A sprung wheel arm in a robot vacuum hangs between two plastic lugs, and this pin is its hinge. It must also keep a torsion spring in line beside the lugs.

Measure from the inner lug's free face, positive toward the arm:

- inner lug 0 to 4, bore 3.35;
- arm's barrel 4.2 to 19.8, its bore narrowing from 3.65 to 3.24;
- outer lug 20 to 24, bore 3.1;
- spring coils −0.4 to −15, inside diameter 5.9 at the tightest.

The pin is pushed in from the spring's side as the last step, with the spring already wound and its coils pulled slightly out of line. It must then stay put while the arm swings 24° on it. The worst push on the wheel puts 240 N on the inner lug. The air is that of a home, dusty and sometimes damp. We need 400,000 a year.

One pin can be hinge and arbor if it is stepped, and at 400,000 a year a stepped pin is a cold-heading job. The wire is as thick as the largest step, and neck and shank are extruded down from it. Zinc plating keeps off rust.

The head is 5.2 across and 15 long. It runs through all the coils and leaves them 0.35 mm all round at their tightest. A 0.6 mm chamfer at its front lifts the displaced coils as the pin goes in.

The neck is 3.4 across and 7 long. It presses into the inner lug by 0.05 and reaches on into the wide end of the arm's bore. A smooth neck wouldn't surely keep the pin in: 0.05 on a 3.35 bore strains the plastic by 1.5%, so the grip creeps away, and a bore moulded 0.05 too wide has none to begin with. So the neck has a diamond knurl rolled up to 3.55 across, from 0.5 to 3.5 mm past the head: it bites 0.1 into the lug all round, or 0.075 in that wide bore, and stays out of the arm's bore. The program draws it as a plain band over its crests. The shank is 3.0, which suits the narrow end and slides into the outer lug. A tapered tip finds the bores.

At the inner lug, 240 N over the neck's 9.1 mm² is 26 MPa in shear, which is little for this steel. Bending asks more, and most where the neck steps down to the shank: if the arm bears at the neck's end, 5 mm from the middle of the lug, 240 N × 5 mm over the shank's section modulus of 2.65 mm³ is 453 MPa. The steel is C10C, which yields at about 500 MPa once the extrusion has hardened it, so the pin holds, but with only a tenth to spare.

CAD program (CadQuery, mm):

```python
"""Hinge pin."""

import cadquery as cq

HINGE_PIN_D, HINGE_PIN_L, HINGE_NECK_D, HINGE_NECK_L = 3, 23.5, 3.4, 7
HINGE_HEAD_D, HINGE_HEAD_H, HINGE_HEAD_LEAD = 5.2, 15, 0.6  # the spring's arbor; its chamfer lifts the wound coils onto it
HINGE_KNURL_D, HINGE_KNURL_FROM, HINGE_KNURL_TO = 3.55, 0.5, 3.5  # rolled diamond knurl that bites into the inner lug, drawn as a band over its crests

r, neck, knurl, head = HINGE_PIN_D / 2, HINGE_NECK_D / 2, HINGE_KNURL_D / 2, HINGE_HEAD_D / 2
pin = (
    cq.Workplane("XZ")
    .polyline([
        (0, -HINGE_HEAD_H),
        (head, -HINGE_HEAD_H),
        (head, -HINGE_HEAD_LEAD),
        (head - HINGE_HEAD_LEAD, 0),
        (neck, 0),
        (neck, HINGE_KNURL_FROM),
        (knurl, HINGE_KNURL_FROM),
        (knurl, HINGE_KNURL_TO),
        (neck, HINGE_KNURL_TO),
        (neck, HINGE_NECK_L),
        (r, HINGE_NECK_L + 0.5),
        (r, HINGE_PIN_L - 1),
        (r - 0.4, HINGE_PIN_L),
        (0, HINGE_PIN_L),
    ])
    .close()
    .revolve(360, (0, 0, 0), (0, 1, 0))
    .faces("<Z")
    .edges()
    .fillet(0.5)
)

result = pin
```
